Please close the outer side of a motor controller's case on a spraying drone. The case is aluminium, 140 × 64 mm outside with 5 mm corners, and its side walls are 2.5 mm wide. Datum is the middle of its opening, x toward the motor.

Four 6 mm stops with M3 threads stand at x ±64, y ±26, 1.3 mm above the rim. A foam gasket, 2 mm thick when free, lies on the rim round them and must be squeezed evenly, also midway between the stops. At the motor end another cover lies flat on your part from x 59 outward and shares two of the screws.

It faces rain, stones, spray mist and hosing, and is opened for repair. 80,000 needed yearly.

Even pressure on the foam is the real task, because the stops are 128 mm apart along the case. A flat thin plate would bow up between them.

I therefore dish it. The rim is flat and 2.5 mm thick, and the middle rises another 2.5 mm on 45° flanks, with a matching 3 mm recess below. This leaves 2 mm of metal in the middle. The recess is 117 × 57 mm at its mouth, 1 mm less each way than the panel's foot, so the flanks are 2.1 mm thick along the sides and at both ends. A recess 120 mm long would leave only 1.1 mm at the ends, too thin a neck for the casting and for stones. The flanks act as ribs along both long sides, and the recess gives the electronics 3 mm more height.

The raised panel is 118 × 58 mm at its foot and ends at x 59. The neighbouring cover therefore lies on flat metal. The outline matches the case, with a bevelled top edge.

Four 3.6 mm holes sit over the stops. The lid lands there metal to metal, and the foam is left at 1.3 mm. Die-cast A380 gives dish, bevel and holes in one shot with no machining. It is tumbled and painted, and stands stones better than a moulded cover of this thickness.

The part in OpenSCAD (millimetres):

```openscad
// Controller lid. z = 0 is its underside, which lies on the stops, 1.3 mm above the case's rim.

$fn = 96;
eps = 0.01;

CLEAR_3 = 3.4;  // ISO 273 medium

ESC_L = 140;
ESC_W = 64;
ESC_R = 5;
ESC_LID_SCREWS = [64, 26];
ESC_LID_T = 2.5;

module four(x, y) {
    for (sx = [-1, 1], sy = [-1, 1])
        translate([sx * x, sy * y, 0]) children();
}

// The lid's plate: nearly upright sides below a chamfered top edge.
module plate() {
    side = ESC_LID_T - 1;
    hull()
        four(ESC_L / 2 - ESC_R, ESC_W / 2 - ESC_R) {
            cylinder(h = side, r1 = ESC_R, r2 = ESC_R - 0.1);
            translate([0, 0, side])
                cylinder(h = ESC_LID_T - side, r1 = ESC_R - 0.1, r2 = ESC_R - 1);
        }
}

// A pad or pocket with 45 degree flanks: full size at z0, narrower at z1.
// Its flanks run on below z0 by eps.
module pad(length, width, radius, z0, z1) {
    hull()
        four(length / 2 - radius, width / 2 - radius)
            translate([0, 0, z0 - eps])
                cylinder(h = z1 - z0 + eps, r1 = radius + eps, r2 = radius - (z1 - z0));
}

// A drafted cored hole: d across at z = 0, narrower at z = h, open at both ends.
module cored_hole(d, h, draft) {
    translate([0, 0, -eps])
        cylinder(h = h + 2 * eps,
                 r1 = d / 2 + eps * tan(draft),
                 r2 = d / 2 - (h + eps) * tan(draft));
}

difference() {
    union() {
        plate();
        pad(118, 58, 8, ESC_LID_T, ESC_LID_T + 2.5);
    }
    pad(117, 57, 8, 0, 3);  // 1 mm less each way than the panel: flanks of 2.1 mm
    four(ESC_LID_SCREWS[0], ESC_LID_SCREWS[1])
        cored_hole(CLEAR_3 + 0.2, ESC_LID_T, 2.5);
}
```
